Each side of a tracked slope mower has an upright 5 mm steel plate that carries the track's axles. It needs a stiffener that leads the track's side thrust into the rear cross tube. Measure inward from the plate's inner face, forward from the cross tube's middle, and up from the ground.
- Cross tube: 40 mm square, top at 150 mm.
- Axles: 45, 370 and 646 mm forward, 123 mm up; their washers and blocks on the plate's inner face reach 145 mm up.
- Load: 1,400 N sideways, shared equally by the axles, when the mower crosses a 45 degree bank.
- A gearbox flange starts 219 mm up.
- The moving deck's wall is 37 mm inward.
- Lift levers are fitted from below, beyond 703 mm forward.
- Outdoors, in wet grass; 800 a year.

The thrust bends this piece sideways about the cross tube. At that tube's front face the three axle loads of 467 N have levers of 626, 350 and 25 mm, together 467 N m.

I use S235 rectangular tube, 25 × 50 × 2 mm, sawn square and welded along the plate. Laid with its 25 mm side across, it has a section modulus of 2,250 mm³, so even alone it would see 208 MPa, under the yield of 235. The plate welded to it shares the load.

The 25 mm width leaves 12 mm to the moving deck. The 50 mm height stands on the cross tube, clear above the axle washers, and ends 19 mm under the gearbox. At 720 mm long it covers the cross tube's full width and reaches 700 mm forward, past the front axle and just short of the levers' way in.

The part in FreeCAD (millimetres):

```python
"""Side tube. Welded along the side frame above the axles: it leads the track's side thrust into the rear cross tube.

Drawn from the middle of its front end: x runs rearward along the tube, y across it and z up. On the mower that point lies
700 mm forward of the rear cross tube's middle, 12.5 mm inward of the plate's inner face and 175 mm above the ground.
The lengthwise places below count rearward from a point 325 mm forward of that cross tube's middle.
"""

import FreeCAD as App
import Part
from FreeCAD import Vector

FRAME_FRONT = -548
SHELF_T = 3
TUBE = 40
CROSS_TUBES = ((FRAME_FRONT + SHELF_T + TUBE / 2, 330), (325, 130))
SIDE_TUBE, SIDE_TUBE_WALL, SIDE_TUBE_FRONT = (25, 50), 2, -375


def rounded_bar(length, width, height, radius):
    """Solid bar along x, centred on the axis, with its long edges rounded."""
    bar = Part.makeBox(length, width, height, Vector(0, -width / 2, -height / 2))
    long_edges = [e for e in bar.Edges if e.BoundBox.XLength > length / 2]
    return bar.makeFillet(radius, long_edges)


def box_tube(size, wall, length, height=None):
    """Tube along x, square unless it has a height of its own."""
    height = height or size
    outer = rounded_bar(length, size, height, 2 * wall)
    inner = rounded_bar(length, size - 2 * wall, height - 2 * wall, wall)
    return outer.cut(inner)


SIDE_TUBE_LENGTH = CROSS_TUBES[1][0] + TUBE / 2 - SIDE_TUBE_FRONT

result = box_tube(SIDE_TUBE[0], SIDE_TUBE_WALL, SIDE_TUBE_LENGTH, height=SIDE_TUBE[1])
Part.show(result)
```
